The job: a pin on which a drone's arm folds, and which also ties two hub plates together. The plates are 2 mm aluminium with their inner faces 22 mm apart, and each has a 3.2 mm hole on the pin's axis. The arm's plastic root turns on the pin by hand, through 58°; its eyes will be bored to suit.

Two power leads, 2.4 mm across, pass the pin inside the root. Their centres run 4.5 mm to either side of its axis, and they mustn't be squeezed. In flight the arm levers against both plates and tries to part them with about 100 N. Outdoor use, dry. 8,000 a year.

The leads leave 2 x (4.5 - 1.2) = 6.6 mm between them. I take 6 mm bar, a stock size, which leaves 0.3 mm on each side.

The post is 22 mm long, so its ends set the distance between the plates. Each end has an M3 thread, 9 mm deep, for a screw through the plate. The two holes leave 4 mm solid in the middle. At the threads the section is 28.3 - 7.1 = 21 mm², so 100 N gives 5 MPa; strength doesn't decide the size. Small 0.3 mm chamfers help the arm's eye over the end.

6061-T6 is light and needs only facing, chamfering and tapping at both ends. Anodising gives the plastic a hard surface to turn on.

CAD program (OpenSCAD, mm):

```openscad
// Pivot post.

$fn = 96;

TAP_DEPTH = 9;  // full-diameter depth of blind tapped holes
HUB_GAP = 22;
POST_D = 6;
TAP_D = 3;
CHAMFER = 0.3;
eps = 0.01;

module post_profile(length) {
    r = POST_D / 2;
    polygon([
        [0, 0],
        [r - CHAMFER, 0],
        [r, CHAMFER],
        [r, length - CHAMFER],
        [r - CHAMFER, length],
        [0, length]
    ]);
}

difference() {
    rotate_extrude() post_profile(HUB_GAP);

    // Tapped holes in both ends
    translate([0, 0, -eps])
        cylinder(d = TAP_D, h = TAP_DEPTH + eps);
    translate([0, 0, HUB_GAP - TAP_DEPTH])
        cylinder(d = TAP_D, h = TAP_DEPTH + eps);
}
```
